Hold a micro servo under a flat plate, as close to it as you can, so that it can push the roll link of a drone's camera mount. Take the plate's underside as zero height and the middle of the servo's case as zero width.

The servo's case is 23 x 12 mm, lying with its long side level; some come with square corners. Its flange is 32 long and 2 thick, with screw holes 28 apart, and bears on your piece from behind. Forward of the flange the case goes on for 3.5 mm and a boss to 6.5. A disc horn, 19 across, turns from 9 mm onward. The link's ball sits on it 7 mm from its axis and 15.7 mm ahead of the flange.

The plate is 2 mm thick, with holes for M2 x 6 screws at ±17.5. It ends 4.5 mm ahead of their row, so that the horn can rise past its edge. The servo gives up to 0.25 N m. It is used outdoors, 800 a year.

Close to the plate means no material above the servo, so the piece is a U that is open at the top and closed by the plate itself. The opening is 23.8 wide and 13 deep, which puts the case's middle 6.5 below the plate. Its 1.3 mm corner radii still pass a square-cornered case.

I rout it from 6 mm acetal sheet. That gives thread enough for the servo's screws and leaves 3 mm to the disc horn. The plate's screws sit in the middle of the sheet, so the plate ends 3 + 4.5 = 7.5 mm ahead of the flange. The horn rises 9.5 - 6.5 = 3 mm past the plate's underside, but clears its edge by 1.5 mm. At 0.25 N m the link pushes back with 0.25 / 0.007 = 36 N. That puts 18 N across each flange screw, and the torque adds up to 0.25 / 0.028 = 9 N, so 27 N at most. The link also tips the servo with 36 x 0.0157 = 0.57 N m. Even if all of that came on the short lever, the 6 mm from the screws to the flange's long edge, it would pull each screw with 0.57 / (2 x 0.006) = 48 N. An M2 x 6 has 4 mm of thread in the acetal, which holds some 600 N (half of π x 2 x 4 mm², at 50 N/mm²).

The piece is 42 long and 16 high, with 3 mm left under the case. The plate's screws enter from above at ±17.5, tapped 4.8 deep for the 4 mm that reaches in. The servo's holes cross the sheet at ±14, and 1.7 mm of material stays between the two drillings.

The part in CadQuery (millimetres):

```python
"""Roll servo yoke. The servo lies in its open top. y is up, and y = 0 bears on the plate's underside; z points forward, and z = 0 takes the servo's flange."""

import cadquery as cq

M2_CORE = 1.6
SHORT_THREAD = (4.8, 6)
CORNER = 1.3  # least inside radius of routed pieces
SERVO_L = 23
SERVO_W = 12
SERVO_HOLES = 28
SERVO_WINDOW = (SERVO_L + 0.8, SERVO_W + 1)  # the routed corners pass a square-cornered case up to 12.4 wide
HOLDER_T = 6
YOKE_L, YOKE_H, YOKE_BOLTS = 42, 16, 35


def block(length, height, radius):
    """A block hanging from y = 0, with its two lower corners rounded."""
    return (
        cq.Workplane("XY")
        .box(length, height, HOLDER_T, centered=(True, False, False))
        .translate((0, -height, 0))
        .edges("|Z and <Y")
        .fillet(radius)
    )


def blind_hole(size, core, size_depth, depth):
    """Drilled with a 118 degree point, then tapped or reamed to its size, from y = 0 downward."""
    return (
        cq.Workplane("XY")
        .polyline([(0, 0), (size / 2, 0), (size / 2, -size_depth), (core / 2, -size_depth), (core / 2, -depth), (0, -depth - 0.3 * core)])
        .close()
        .revolve(360, (0, 0, 0), (0, 1, 0))
    )


length, depth = SERVO_WINDOW
yoke = (
    block(YOKE_L, YOKE_H, 5)
    .cut(block(length, depth, CORNER))
    .faces(">Z")
    .workplane(origin=(0, 0, 0))
    .pushPoints([(side * SERVO_HOLES / 2, -depth / 2) for side in (-1, 1)])
    .hole(2)
)
for side in (-1, 1):
    yoke = yoke.cut(blind_hole(2, M2_CORE, *SHORT_THREAD).translate((side * YOKE_BOLTS / 2, 0, HOLDER_T / 2)))

result = yoke
```
